Each of a quadcopter's four motors has a shaft that joins the rotating bell and propeller to two small bearings. Heights are in mm above the motor's mounting face.

- Bearings 2 × 5 × 2.5 at z = 0 to 2.5 and 9.3 to 11.8. The shaft must slide out of them for service.
- Below the lower bearing: a 0.3 mm washer and a 0.4 mm retaining clip, DIN 6799 size 1.5. The bearing tube ends at z = 11.8.
- Bell cap: 6 mm H7 bore from z = 12.9 to 16, a permanent joint that withstands the 1.6 N·m drag of the lock nut.
- Propeller: 5.0 mm bore, z = 16 to 22, centred by the shaft.
- Lock nut: M5 × 0.8, 5.2 mm high, on top of the propeller.
- 45,000 rpm, 5.8 N upward, and a 20 N side hit at z = 19.
- 1,200 a year.

The bearing bore limits the journal to 2 mm, so strength must come from the steel. A 20 N hit, 8.45 mm above the upper bearing's middle, gives 169 / 0.776 = 218 MPa. The nut's drag twists the hollow M5 end to about 150 MPa. Hardened 42CrMo4 bears both. The shaft is turned, hardened, then ground.

The journal is 1.992 mm and slides in the bearings. A 2.8 mm shoulder meets only the upper inner ring. Above it a 7 mm collar clears the tube by 0.4 mm and stops the bell cap.

The cap's seat is 6.035 mm, a 0.035 mm press. With retaining compound over 2.6 mm of length, the joint needs 11 MPa in shear to hold 1.6 N·m.

A 4.99 mm ground pilot, which rises 4.8 mm above the cap, centres the propeller. The M5 thread above it is 7 mm long, and its end is bored 2.5 mm. The clip groove is 0.45 mm wide, so end play is 0.05 mm.

CAD program (OpenSCAD, mm):

```openscad
// Shaft.

$fn = 96;

TUBE_TOP = 11.8;
BEARING_BORE = 2;
JOURNAL_D = BEARING_BORE - 0.008;
CAP_TOP = 16;
CAP_BORE = 6;
CAP_BOSS_Z = 12.9;
SHAFT_END = -1.6;
SHAFT_TOP = 27.8;
SHAFT_SHOULDER_D = 2.8;
COLLAR_D = 7;
COLLAR_Z = 12.2;
SEAT_GRIP = 0.035;  // the cap holds the shaft against the drag of the propeller's lock nut
LEAD_IN = 0.2;
PROP_THREAD = 5;
PROP_THREAD_L = 7;
SHAFT_HOLLOW = 2.5;
SHAFT_HOLLOW_L = 4;
PILOT_D = PROP_THREAD - 0.01;  // ground with the journal; it centres the propeller
SHIM_T = 0.3;
CLIP_GROOVE_D = 1.5;
CLIP_GROOVE_W = 0.45;

SEAT_D = CAP_BORE + SEAT_GRIP;
SEAT_TOP = CAP_TOP - 0.1;
PILOT_TOP = SHAFT_TOP - PROP_THREAD_L;
GROOVE_TOP = -SHIM_T;

r = JOURNAL_D / 2;
low = GROOVE_TOP - CLIP_GROOVE_W;

// A solid of revolution about z from corners [radius, z].
module turned(profile) {
    rotate_extrude() polygon(profile);
}

turned([
    [0, SHAFT_END],
    [r - LEAD_IN, SHAFT_END],
    [r, SHAFT_END + LEAD_IN],
    [r, low],
    [CLIP_GROOVE_D / 2, low],
    [CLIP_GROOVE_D / 2, GROOVE_TOP],
    [r, GROOVE_TOP],
    [r, TUBE_TOP],
    [SHAFT_SHOULDER_D / 2, TUBE_TOP],
    [SHAFT_SHOULDER_D / 2, COLLAR_Z],
    [COLLAR_D / 2, COLLAR_Z],
    [COLLAR_D / 2, CAP_BOSS_Z],
    [SEAT_D / 2, CAP_BOSS_Z],
    [SEAT_D / 2, SEAT_TOP - LEAD_IN],
    [SEAT_D / 2 - LEAD_IN, SEAT_TOP],
    [PILOT_D / 2, SEAT_TOP],
    [PILOT_D / 2, PILOT_TOP],
    [PROP_THREAD / 2, PILOT_TOP],
    [PROP_THREAD / 2, SHAFT_TOP - 0.5],
    [PROP_THREAD / 2 - 0.5, SHAFT_TOP],
    [SHAFT_HOLLOW / 2, SHAFT_TOP],
    [SHAFT_HOLLOW / 2, SHAFT_TOP - SHAFT_HOLLOW_L],
    [0, SHAFT_TOP - SHAFT_HOLLOW_L - 0.45]
]);
```
